Two arms carry each of a work deck's two sliding side floors, and each must slide 550 mm outward inside a fixed guide of 42 × 92 mm clear width and height, running from 37 mm left to 610 mm right of the deck's centre. In the guide the arm rests on 26 mm rollers at 90 and 585 mm right, with 60.5 mm between their tops and a glide in the ceiling at 15 mm left; pushed in, its outer end is welded to an edge beam whose inner face is at 610 mm right, and its tail must stay short of the opposite floor's beam at 610 mm left. Two workers, 2,450 N together, may stand at the edge above one arm, 1,200 mm out; the arm must not pull out of its guide. The yearly need is 160, for outdoor use.

The worst moment comes at the outer roller with the floor right out: 2,450 N × 0.615 m = 1,507 N m. A 60 × 40 × 3 mm tube on edge has about 8.5 cm³, so S355 sees 178 MPa. Its 60 mm height leaves 0.5 mm under a glide of 3.5 mm, and its 40 mm width leaves 1 mm each side. The 0.5 mm is too little: within the mill's tolerance of 1% the tube may be 60.6 mm high, and zinc adds about 0.07 mm on each face, so that an arm can be 0.24 mm too high and jam. The guide's designer is therefore asked for glides of 2.5 mm, which leave such an arm 0.76 mm, and for roller holes measured from the guide's top, since the guide's height may be 1 mm out as well. A top wall that is 0.4 mm too thick, with 0.07 mm of zinc, then still leaves 0.29 mm. The arm keeps its full 60 mm; with the floor right out, the loaded edge sinks 1 mm more.

The arm is 1,216 mm long. Pushed in, its tail stops 4 mm short of the opposite beam. Pulled out, it still reaches 56 mm left of centre, past the glide that holds it down.

A 10.2 mm cross hole, 12.5 mm from the tail, takes a sleeved M8 bolt. The bolt's head meets the end of the guide after 550 mm and stops the arm.

The tube is sawn, its edges are broken, and it is galvanized with the floor's frame. An 11 mm vent in the top wall serves the end that the edge beam closes.

CAD program (FreeCAD, mm):

```python
"""Extension arm. The origin is on its centre line at the tail; Z runs outward along the arm, and X is up."""

import FreeCAD as App
import Part
from FreeCAD import Vector

X = Vector(1, 0, 0)
Y = Vector(0, 1, 0)

RHS_60_40 = (60, 40, 3, 6)  # up to 60.74 high with its zinc, so the guide's glides must be 2.5 thick
EDGE_BREAK = 0.3
VENT_D = 11  # vents and drains for the zinc bath
SLEEVE_HOLE = {6: 8.2, 8: 10.2}
GUIDE_X0 = -37
EXT_STROKE = 550
EXT_OUTER = 650
ARM_TAIL = -606
ARM_STOP_X, ARM_STOP_DROP = GUIDE_X0 - 6.5 - EXT_STROKE, 14


def holes(part, starts, way, d, depth):
    for p in starts:
        part = part.cut(Part.makeCylinder(d / 2, depth, Vector(*p), way))
    return part


def through(part, spots, d, reach=60):
    """Holes along Y at (x, z): through a standing plate, or through both side walls of a tube."""
    return holes(part, [(x, -reach, z) for x, z in spots], Y, d, 2 * reach)


def rounded_bar(deep, wide, r, length):
    bar = Part.makeBox(deep, wide, length, Vector(-deep / 2, -wide / 2, 0))
    corners = [e for e in bar.Edges if abs(e.CenterOfMass.z - length / 2) < 1e-6]
    return bar.makeFillet(r, corners)


def tube(section, length):
    """A length of hollow section along Z, its depth along X; its square cuts are broken inside and out."""
    deep, wide, wall, r = section
    stock = rounded_bar(deep, wide, r, length).cut(
        rounded_bar(deep - 2 * wall, wide - 2 * wall, r - wall, length))
    ends = [e for e in stock.Edges
            if min(abs(e.CenterOfMass.z), abs(e.CenterOfMass.z - length)) < 1e-6]
    return stock.makeChamfer(EDGE_BREAK, ends)


def make_extension_arm():
    length = EXT_OUTER - 40 - ARM_TAIL
    part = tube(RHS_60_40, length)
    part = holes(part, [(0, 0, length - 8 - VENT_D)], X, VENT_D, 40)
    part = through(part, [(-ARM_STOP_DROP, ARM_STOP_X - ARM_TAIL)], SLEEVE_HOLE[8])
    return part


result = make_extension_arm()
Part.show(result)
```
